Above the swivelling column of a vehicle's drive unit, a plate closes the column's spring, which pushes up on its middle with as much as 1.7 kN. Measured from the swivel axis, it is held down on three 20 mm pillars with M10 studs at (-125, -85), (125, -85) and (0, 105) mm; a 10 mm hexagon rod turns and slides through its middle, an angle sensor sits on top with M4 screws 32 mm to each side, and a cylinder's eye, pushing sideways with 2 kN, is held between two lugs 28 mm wide that stand on it around (65, 69) mm. It works in a dry hall, and 200 are needed a year.

The spring bends this plate between its three supports. The rear pillar takes 1,700 x 85 / 190 = 760 N, which makes 80 N m across the middle. There about 190 mm of width is left beside the holes, so 8 mm of S235 sees 40 MPa from the spring. That leaves room for the cylinder's push and is thick enough to weld lugs on without much warping.

The outline is laser-cut and follows the pillars, but it isn't symmetrical: one shoulder is widened so that the lugs stand wholly on the plate. The pillars' holes are 11 mm for the M10 studs. The middle hole is 14 mm, clear of the hexagon's 11.5 mm corners, so only the sensor touches the rod. The sensor's two M4 holes are tapped in the plate, so no nuts have to be held below it.

The part in CadQuery (millimetres):

```python
"""Spring plate."""

import cadquery as cq

PLATE = 8
PILLARS = [(-125, -85), (125, -85), (0, 105)]
HEX_ROD = 10
ENCODER_SCREW_X = 32
CLEAR = {3: 3.4, 4: 4.5, 5: 5.5, 6: 6.6, 8: 9, 10: 11}
SIDES = (1, -1)


_, (x, front), (_, rear) = PILLARS
result = (
    cq.Workplane("XY")
    .polyline([(-x - 28, front - 18), (x + 28, front - 18), (86, rear - 6), (20, rear + 16), (-20, rear + 16)])
    .close()
    .extrude(PLATE)
    .edges("|Z")
    .fillet(12)
    .faces(">Z")
    .workplane(origin=(0, 0, 0))
    .pushPoints(PILLARS)
    .hole(CLEAR[10])
    .pushPoints([(0, 0)])
    .hole(2 * HEX_ROD * 0.7)
    .pushPoints([(k * ENCODER_SCREW_X, 0) for k in SIDES])
    .hole(4)    # M4
)
```
